This upright plate is the left wall of a moulding machine's frame, joining the clamp housing in front to the oil tank behind and closing the tank's side. From its lower front corner, the housing's walls meet it at 0 to 15 and 465 to 480 mm along, up to 860 mm high, and the tank's ends at 720 to 730 and 1,320 to 1,330 mm, under a lid at 310 mm; a 400 x 760 mm cover starting 40 mm along and 6 mm up has M6 screws at 57 and 423 mm along, 20, 385 and 750 mm up, and a water block has M5 screws at 540 and 620 mm along, 298.5 mm up. Fitters must reach the cylinders behind the cover and a hose joint 660 mm along, 75 mm up; the plate bears about 4 kN of weight and 230 mm of oil, and 300 are needed yearly.

One L-shaped plate does both jobs, so housing and tank are lined up by a single laser-cut edge instead of a welded joint between two frames. It is 1,330 mm long, 860 mm high at the housing and 310 mm at the tank.

- **10 mm of S235.** It welds oil-tight and is thick enough to tap, so the cover and the water block screw straight into it without nuts behind.
- **Large opening, 320 x 660 mm.** It gives access to the cylinders and leaves the cover 40 mm to lie on at each side. The two 80 mm strips beside it carry 4,000 N / (2 x 74 x 10) mm² = 2.7 N/mm² at their screw holes.
- **Hand hole, 175 x 217 mm.** It lies between housing and tank, opposite the hose joint, and stops 10 mm short of the tank's front wall, so the tank stays closed.
- **Cut corners** on both openings avoid sharp notches.

The edges are broken by hand, as the plate is too large to tumble, and the welded frame is painted.

CAD program (OpenSCAD, mm):

```openscad
// Left plate. The origin lies on the lower edge, 240 behind the front corner; x runs inward from the outer face, y to the rear and z up.
// The screws' heights are given from the floor, 120 below the plate.

$fn = 96;

SIDES = [-1, 1];
DEBURR = 0.3;  // the edges of plates, panels and castings that are too large to tumble are broken by this much

FRAME_Y = 240;
FRAME_Z = 120;
FRAME_H = 860;
FRAME_END = 1090;
SIDE_T = 10;
TANK_TOP = 440;
TANK_T = 10;
TANK_H = TANK_TOP - FRAME_Z - 2 * TANK_T;
SIDE_SCREWS = [for (s = SIDES, z = [140, 505, 870]) [s * 183, z]];  // y, z
WATER_Y = 340;
WATER_Z = 408;
WATER_SCREWS = [for (s = SIDES) [WATER_Y + s * 40, WATER_Z + 10.5]];

eps = 0.01;

function both(half) = [-half, half];

module octagon(u, v, c) {
    polygon([
        [u[0] + c, v[0]], [u[1] - c, v[0]], [u[1], v[0] + c], [u[1], v[1] - c],
        [u[1] - c, v[1]], [u[0] + c, v[1]], [u[0], v[1] - c], [u[0], v[0] + c]
    ]);
}

// A rectangular sheet with broken edges.
module sheet(u, v, t, edge) {
    size = [u[1] - u[0], v[1] - v[0]];
    translate([u[0], v[0], 0])
        hull() {
            translate([0, 0, edge])
                cube([size[0], size[1], t - 2 * edge]);
            translate([edge, edge, 0])
                cube([size[0] - 2 * edge, size[1] - 2 * edge, t]);
        }
}

// Cuts a convex outline through a sheet and breaks its edges on both faces.
module opening(t, edge) {
    translate([0, 0, -eps])
        linear_extrude(t + 2 * eps)
            children();
    for (side = [0, 1])
        translate([0, 0, side * t])
            mirror([0, 0, side])
                hull() {
                    translate([0, 0, -eps])
                        linear_extrude(eps)
                            offset(delta = edge)
                                children();
                    translate([0, 0, edge - eps])
                        linear_extrude(eps)
                            children();
                }
}

module drill(places, d, depth) {
    for (p = places)
        translate([p[0], p[1] - FRAME_Z, -eps])
            cylinder(d = d, h = depth + 2 * eps);
}

// An L, with a hand hole between clamp housing and tank.
module side_plate(edge) {
    low = TANK_H + TANK_T;
    difference() {
        union() {
            sheet([-FRAME_Y, FRAME_END], [0, low], SIDE_T, edge);
            sheet(both(FRAME_Y), [0, FRAME_H], SIDE_T, edge);
        }
        opening(SIDE_T, edge)
            octagon([295, 470], [45, 262], 25);
        opening(SIDE_T, edge)
            octagon(both(160), [60, 720], 45);
        drill(SIDE_SCREWS, 6, SIDE_T);
        drill(WATER_SCREWS, 5, SIDE_T);
    }
}

rotate([90, 0, 90])
    side_plate(DEBURR);
```
